On top of a 4-inch racing quadcopter sits a shell that holds the camera and antenna and covers the flight board. Positions are from the craft's centre, heights from the plane under the feet.

- Feet: 18.03 mm ahead, behind and to each side, on spacers 4.7 mm wide. Each takes an M2 x 4 heat-set insert (3.0 mm hole) standing 0.5 mm out. Screw tips reach 5.7 mm up.
- Camera: case 14 x 14 mm, from 7 mm behind its M2 side threads to 2 mm ahead; barrel 8 mm across, ending 9 mm ahead. Tilt 20 to 55 degrees, set by hand, with end stops. Screws M2 x 4, head 3.5 x 1.3 mm.
- Antenna: 10 mm across, pushed in by hand, its lead running inside.
- Motor leads enter from the four diagonals. Propellers of 102 mm turn 75 mm out on these.
- The craft weighs 0.24 kg and may land upside down on the pod.
- The workshop prints no soft elastomers.
- 300 a year.

Three hundred curved shells a year suit nylon powder printing, and PA12 is tough enough for most knocks. The underside is open, so the powder runs out and the camera goes in from below. Walls are 1.3 mm.

The camera sits in a 14.4 mm gap. Its screws pull the 1.2 mm cheeks inwards, and friction holds the tilt. Recesses 1.5 mm deep in the bosses sink the screw heads. A pad under the roof and a block on the tail wall are the end stops.

A hood round the lens opening, with a rim 2 mm thick at the top and sides, shares an upside-down landing with the antenna cup; a hard one will still dent it. The lens sets the rim's front slope: 2.5 mm further in, it would leave the barrel up to 2 mm proud, and with the camera at 45 degrees, a landing more than about 12 degrees nose-down would strike the barrel first. Seen from the side, the barrel stays at least 0.25 mm inside the rim at every tilt; a deeper dent lets the ground reach it. Between the rim's sides, the middle of the glass keeps a view about 140 degrees wide.

The antenna cup has a 10.2 mm bore, a slit back and two lips that spring onto the antenna. Arches 4.8 mm high let the motor leads in. The skirt's corners stay about 10 mm clear of the propellers, the tail's about 5 mm. The insert holes are drilled after printing.

The part in build123d (millimetres):

```python
"""Pod."""

import functools
import math
from build123d import *

BOARD_PITCH = 25.5  # 25.5 x 25.5 M2 flight controller pattern, corner forward
FOOT_R = BOARD_PITCH / math.sqrt(2)
INSERT_D = 3.0
WALL, CHEEK = 1.3, 8.4
SEAT_W = 14.4
SKIRT, WAIST = 22.1, (10.4, 8.7)  # the skirt's sharp corner, and the middle of its hollow front sides
RINGS = [
    [(SKIRT, 0, 0), (*WAIST, 0), (0, SKIRT, 0), (-12.6, CHEEK, 0), (-19.2, CHEEK, 0), (-21.4, 0, 0)],
    [(SKIRT, 0, 6.2), (*WAIST, 8.6), (0, SKIRT, 3.4), (-12.6, CHEEK, 6.5), (-19.2, CHEEK, 6.5), (-21.6, 0, 6.5)],
    [(SKIRT, 0, 9.4), (*WAIST, 11.9), (0, SKIRT, 6.4), (-12.6, CHEEK, 9), (-20.2, CHEEK, 9), (-22.4, 0, 9)],
    [(16, 0, 11), (8, 8.3, 12.9), (0, 16.8, 9), (-12.2, CHEEK, 11), (-21.2, CHEEK, 11), (-23.2, 0, 11)],
    [(6, 0, 13.4), (4.5, 8.3, 13.9), (-1.2, 11.4, 11.8), (-11, CHEEK, 13.5), (-21.9, CHEEK, 13.5), (-24.2, 0, 13.5)],
    [(-1, 0, 17.8), (-1, 7.3, 17.5), (-3.6, 8.6, 16), (-12, CHEEK, 16.6), (-22.2, CHEEK, 16.4), (-25.8, 0, 16.5)],
    [(-5.5, 0, 21.8), (-5.6, 5.8, 21.5), (-6.8, CHEEK, 21), (-15, CHEEK, 21.8), (-22.2, CHEEK, 20), (-27.3, 0, 20.5)],
    [(-9.1, 0, 26.6), (-9.1, 5.4, 26.6), (-9.6, CHEEK, 27), (-16.3, CHEEK, 26.4), (-21.2, CHEEK, 24.4), (-28, 0, 24.6)],
    [(-12.3, 0, 27.9), (-12.3, 4, 28), (-13.2, 6.2, 28.4), (-17, 5.8, 27.3), (-20.6, 4.6, 26.5), (-23.5, 0, 26.2)],
    [(-15, 0, 27.8), (-15, 1, 27.8), (-15.5, 1.6, 27.8), (-16.5, 1.6, 27.8), (-17.4, 1, 27.8), (-17.6, 0, 27.8)],
]
ROUNDING = (3.4, 2.0, 3.4, 2.0, 1.6, 4.0)  # how far the blend at each of these corners reaches
ARCH_H = 4.8
ARCH = [(10.0, 20.4, 4.0), (13.2, 20.4, 4.0), (15.5, 23.0, 4.6)]  # it flares outward: (from the centre, width, radius)
FOOT_D, FOOT_H = 5.4, 13.0  # posts for the inserts inside the skirt
INSERT_DEPTH, INSERT_MOUTH, TIP_D, TIP_DEPTH = 4.5, 3.3, 2.4, 6.4  # the insert's hole, its lead-in, and room for the screw's tip
TAIL_X = -11.0  # the tail overhangs the skirt from here back
TAIL_FLOOR = [(-26, -2), (-15.5, -2), (-15.5, 6.2), (-17.3, 8), (-26, 8)]  # from the side; it carries the tail foot, and the camera passes over its bevel
LENS_W, LENS_L, LENS_AT, LENS_TILT = 9.8, 17.8, (-8.5, 23.5), 58
HOOD_DEPTH, BEAD_R = 4.5, 0.5
HOOD_WALL, HOOD_LIP = 2.0, 1.2  # the rim where a crash lands on it, and its lower end
RIM = [(-22, 28.6, 0), (-5.7, 28.6, 9), (0.2, 18.3, 9), (4, 16, 0)]  # the hood's crest from the side: (x, z, radius); the lens barrel stays inside it at every tilt
PIVOT = (-11.6, 19.0)
CAMERA_ROOM = [(-11, 26.5), (-13.5, 26.5), (-20.9, 23.4), (-21.9, 20.6), (-21.8, 17), (-21.3, 13), (-19, 8.5), (-8, 8.5), (-4.2, 16), (-4.2, 17.4), (-9.2, 21)]
CAMERA_ROOM_EDGE = 1.2
BOSS_ROOT_D, BOSS_D, BOSS_Y, BOSS_DEPTH = 8.0, 5.6, 9.9, 1.5  # cones, rooted inside the cheeks
BOSS_BORE, PIVOT_HOLE = 3.9, 2.3  # they still take the screw when they are printed 0.25 small
VENT_W, VENT_H, VENT_R, VENT_Z = 10.6, 1.4, 0.3, (14.0, 16.3)
WINDOW, WINDOW_R = [(-5.4, 10.8), (-3.5, 14), (-4.8, 16.2), (-8.6, 16), (-10.4, 14.2)], 0.6
TIE_D, TIE_R, TAIL_TIE = 1.2, 13.7, (-16.8, 8.8)  # small holes in the deck and the tail
CUP_D, CUP_H, CUP_LEAN, CUP_AT = 13.0, 9.0, 37, (-27.8, 18.1)
CUP_BORE, BORE_BACK = 10.2, 0.3  # for a 10 mm antenna; set back, it leaves the front teeth thicker for a crash
SLIT_W, SLIT_L = 0.8, 2.8
LIP_H, LIP_L, LIP_ROOT, LIP_ARC, LIP_ANGLES = 0.5, 3.0, 0.1, 24, (135, 225)
CUP_NOTCH = (4.0, 6.0, 2.5)  # width at the floor, width at the mouth, depth
STEM_D, STEM_L, STEM_LEAN, LEAD_D = 6.4, 11.0, 54, 3.0  # stay under the cup, and the way of the antenna's lead
CAMERA_W = 14.0
CAMERA_BACK = 7.0
TILT_RANGE = (20, 55)
STOP_W, STOP_FROM = 6.0, 5.3  # a block on the tail's wall meets the camera's back at the highest tilt
ROOF_PAD = (-6.8, -1.0)  # from and to, along the camera; it backs the hood, and meets the camera's top at the lowest tilt
ON_BASE = (Align.CENTER, Align.CENTER, Align.MIN)
LENS = Plane(Pos(LENS_AT[0], 0, LENS_AT[1]) * Rot(0, 90 - LENS_TILT, 0))
CUP = Plane(Pos(CUP_AT[0], 0, CUP_AT[1]) * Rot(0, -CUP_LEAN, 0))
BORE = Plane(CUP.location * Pos(-BORE_BACK, 0))
STEM = Plane(Pos(CUP.offset(1.5 * WALL).origin) * Rot(0, -STEM_LEAN, 0))


def rounded_outline(corners):
    """A face from (x, y, radius) corners."""
    with BuildSketch() as sketch:
        Polygon(*[corner[:2] for corner in corners], align=None)
        for x, y, radius in corners:
            if radius:
                fillet(sketch.vertices().sort_by_distance((x, y, 0))[0], radius)
    return sketch.sketch


def spots(radii, start):
    """Four points on each of these radii, the first at that angle."""
    return [(r * math.cos(math.radians(a)), r * math.sin(math.radians(a))) for r in radii for a in range(start, start + 360, 90)]


FOOT_SPOTS = spots([FOOT_R], 0)


def from_below(points, z=0):
    return Locations(*[Location((x, y, z), (180, 0, 0)) for x, y in points])


def inset(rings, wall):
    """The rings moved inward, square to the facets that meet at each corner."""

    def moved(i, j):
        ring, column = rings[i], [r[j] for r in rings[max(i - 1, 0) : i + 2]]
        sides = (ring[j] - ring[j - 1], ring[(j + 1) % len(ring)] - ring[j])
        normals = [side.cross(b - a).normalized() for side in sides for a, b in zip(column, column[1:])]
        mean = sum(normals, Vector()) / len(normals)
        return ring[j] - mean * (wall / mean.dot(mean))

    return [[moved(i, j) for j in range(len(ring))] for i, ring in enumerate(rings)]


def section(ring):
    """Control points of a ring's blended corners and of the flats between them."""
    reach = ROUNDING + ROUNDING[-2:0:-1]

    def back(j, k):
        side = ring[k] - ring[j]
        return ring[j] + side * min(reach[j] / side.length, 0.45)

    sides = [(j, (j + 1) % len(ring)) for j in range(len(ring))]
    return [span for j, k in sides for span in ([back(j, j - 1), ring[j], back(j, k)], [back(j, k), back(k, j)])]


@functools.cache
def pod_body(wall=0.0):
    """The skin, as smooth patches along its rings; with a wall, the room inside it, which runs out at the bottom."""
    rings = [[Vector(p) for p in half] + [Vector(x, -y, z) for x, y, z in half[-2:0:-1]] for half in RINGS]
    if wall:
        bottom, *middle, _ = inset(rings, wall)
        rings = [[Vector(p.X, p.Y, -wall) for p in bottom], *middle, [p - Vector(0, 0, wall) for p in rings[-1]]]
    sections, faces = [section(ring) for ring in rings], []
    for strip in zip(*sections):
        seams = [strip[0], *[[(p + q) / 2 for p, q in zip(a, b)] for a, b in zip(strip[1:-2], strip[2:-1])], strip[-1]]
        faces += [Face.make_bezier_surface(list(rows)) for rows in zip(seams, strip[1:-1], seams[1:])]
    caps = [Face(Wire([Edge.make_bezier(*span) for span in end])) for end in (sections[0], sections[-1])]
    return Solid(Shell(faces + caps))


def camera_room():
    with BuildPart() as room:
        with BuildSketch(Plane.XZ):
            Polygon(*CAMERA_ROOM, align=None)
        extrude(amount=SEAT_W / 2, both=True)
        fillet(room.edges().filter_by(Plane.XZ), CAMERA_ROOM_EDGE)
    return room.part


def pod_room():
    """The hollow and the camera's room, less the three front feet, the tail's floor, the cup's base and the two tilt stops."""
    lowest, highest = (Plane(Pos(PIVOT[0], 0, PIVOT[1]) * Rot(0, -tilt, 0)) for tilt in TILT_RANGE)
    hollow, swing = pod_body(WALL), camera_room()
    with BuildPart() as room:
        add(hollow)
        add(swing)
        with BuildSketch():
            with Locations(*[(x, y) for x, y in FOOT_SPOTS if x > TAIL_X]):
                Circle(FOOT_D / 2)
        extrude(amount=FOOT_H, both=True, mode=Mode.SUBTRACT)
        with BuildSketch(Plane.XZ):
            Polygon(*TAIL_FLOOR, align=None)
        extrude(amount=SKIRT / 2, both=True, mode=Mode.SUBTRACT)
        with BuildSketch(CUP):
            Circle(CUP_D / 2)
        extrude(amount=CUP_H, mode=Mode.SUBTRACT)
        with BuildSketch(highest.offset(STOP_FROM)):
            with Locations((-CAMERA_BACK, 0)):
                Rectangle(CAMERA_W, STOP_W, align=(Align.MAX, Align.CENTER))
        extrude(amount=CAMERA_W, mode=Mode.SUBTRACT)
        with BuildSketch(lowest.offset(CAMERA_W / 2)):
            with Locations((ROOF_PAD[0], 0)):
                Rectangle(ROOF_PAD[1] - ROOF_PAD[0], STOP_W, align=(Align.MIN, Align.CENTER))
        extrude(amount=CAMERA_W, mode=Mode.SUBTRACT)
    return room.part


def lens_hood():
    above = rounded_outline([*RIM, (RIM[-1][0], 2 * RIM[0][1], 0), (RIM[0][0], 2 * RIM[0][1], 0)])
    with BuildPart() as hood:
        with BuildSketch(LENS):
            with Locations(((HOOD_LIP - HOOD_WALL) / 2, 0)):
                SlotOverall(LENS_L + HOOD_WALL + HOOD_LIP, LENS_W + 2 * HOOD_WALL)
        extrude(amount=HOOD_DEPTH, both=True)
        with BuildSketch(Plane.XZ):
            add(above)
        extrude(amount=CHEEK, both=True, mode=Mode.SUBTRACT)
        crest = [edge for face in hood.faces() if face.normal_at().dot(LENS.z_dir) > 0.5 for edge in face.edges()]
        fillet([edge for edge in crest if crest.count(edge) == 1], BEAD_R)
    return hood.part


def antenna_cup():
    floor, mouth, depth = CUP_NOTCH
    with BuildPart() as cup:
        with BuildSketch(CUP):
            Circle(CUP_D / 2)
        extrude(amount=CUP_H)
        fillet(cup.edges().filter_by(GeomType.CIRCLE).sort_by(Axis.Z)[0], WALL)
        for angle in (0, 90):
            with BuildSketch(Plane(CUP.location * Rot(0, 0, angle) * Pos(0, 0, CUP_H) * Rot(90, 0, 0))):
                Polygon((-floor / 2, -depth), (floor / 2, -depth), (mouth / 2, 0), (-mouth / 2, 0), align=None)
            extrude(amount=CUP_D, both=True, mode=Mode.SUBTRACT)
        with BuildSketch(STEM):
            Circle(STEM_D / 2)
        extrude(amount=-STEM_L)
    return cup.part


def cup_lips():
    """A ridge inside each rear tooth, with a ramp to each side."""
    with BuildPart() as lips:
        for angle in LIP_ANGLES:
            with BuildSketch(Plane(BORE.location * Rot(0, 0, angle - LIP_ARC / 2) * Pos(CUP_BORE / 2, 0, CUP_H - LIP_L / 2) * Rot(90, 0, 0))):
                Polygon((-LIP_H, 0), (LIP_ROOT, -LIP_L / 2), (LIP_ROOT, LIP_L / 2 - LIP_ROOT), align=None)
            revolve(axis=Axis(BORE.origin, BORE.z_dir), revolution_arc=LIP_ARC)
    return lips.part


def camera_bosses():
    with BuildPart() as bosses:
        with Locations(*[Location((PIVOT[0], side * (CHEEK - 2 * WALL), PIVOT[1]), (-side * 90, 0, 0)) for side in (1, -1)]):
            Cone(BOSS_ROOT_D / 2, BOSS_D / 2, BOSS_Y - CHEEK + 2 * WALL, align=ON_BASE)
        fillet(bosses.edges().filter_by(GeomType.CIRCLE).group_by(SortBy.RADIUS)[0], BEAD_R)
    return bosses.part


def arches():
    with BuildPart() as cutter:
        for angle in range(45, 360, 90):
            for reach, width, radius in ARCH:
                with BuildSketch(Plane(Rot(0, 0, angle) * Rot(90, 0, 0)).offset(reach)):
                    RectangleRounded(width, 2 * ARCH_H, radius)
            loft(ruled=True)
    return cutter.part


skin, room, gaps, lips = pod_body(), pod_room(), arches(), cup_lips()
fittings = [lens_hood(), antenna_cup(), camera_bosses()]
window = rounded_outline([(x, z, WINDOW_R) for x, z in WINDOW])
with BuildPart() as pod:
    add(skin)
    for fitting in fittings:
        add(fitting)
    add(room, mode=Mode.SUBTRACT)

    # Arches between the feet, the overhang of the tail, and the tail foot
    add(gaps, mode=Mode.SUBTRACT)
    with BuildSketch():
        with Locations((TAIL_X, 0)):
            Rectangle(SKIRT, SKIRT, align=(Align.MAX, Align.CENTER))
    extrude(amount=ARCH_H, both=True, mode=Mode.SUBTRACT)
    with Locations((-FOOT_R, 0)):
        Cylinder(FOOT_D / 2, ARCH_H, align=ON_BASE)
    with from_below(FOOT_SPOTS):
        CounterSinkHole(INSERT_D / 2, INSERT_MOUTH / 2, INSERT_DEPTH, counter_sink_angle=90)
        Hole(TIP_D / 2, TIP_DEPTH)

    # Lens opening, front vents and side windows
    with BuildSketch(LENS):
        SlotOverall(LENS_L, LENS_W)
    extrude(amount=HOOD_DEPTH + WALL, both=True, mode=Mode.SUBTRACT)
    with BuildSketch(Plane.YZ):
        with Locations(*[(0, z) for z in VENT_Z]):
            RectangleRounded(VENT_W, VENT_H, VENT_R)
    extrude(amount=VENT_W, both=True, mode=Mode.SUBTRACT)
    with BuildSketch(Plane.XZ):
        add(window)
        with Locations(TAIL_TIE):
            Circle(TIE_D / 2)
    extrude(amount=SKIRT, both=True, mode=Mode.SUBTRACT)
    with PolarLocations(TIE_R, 3, -90, 270):
        Hole(TIE_D / 2)

    # Camera pivot
    with Locations(*[Location((PIVOT[0], side * BOSS_Y, PIVOT[1]), (-side * 90, 0, 0)) for side in (1, -1)]):
        CounterBoreHole(PIVOT_HOLE / 2, BOSS_BORE / 2, BOSS_DEPTH, depth=CHEEK)

    # Antenna seat
    with BuildSketch(BORE.offset(WALL)):
        Circle(CUP_BORE / 2)
    extrude(amount=CUP_H, mode=Mode.SUBTRACT)
    add(lips)
    with BuildSketch(CUP.offset(-WALL)):
        with Locations((-CUP_D / 2, 0)):
            SlotOverall(2 * SLIT_L, SLIT_W)
    extrude(amount=CUP_H + WALL, mode=Mode.SUBTRACT)
    with BuildSketch(STEM):
        Circle(LEAD_D / 2)
    extrude(amount=-STEM_L, mode=Mode.SUBTRACT)

result = pod.part
```
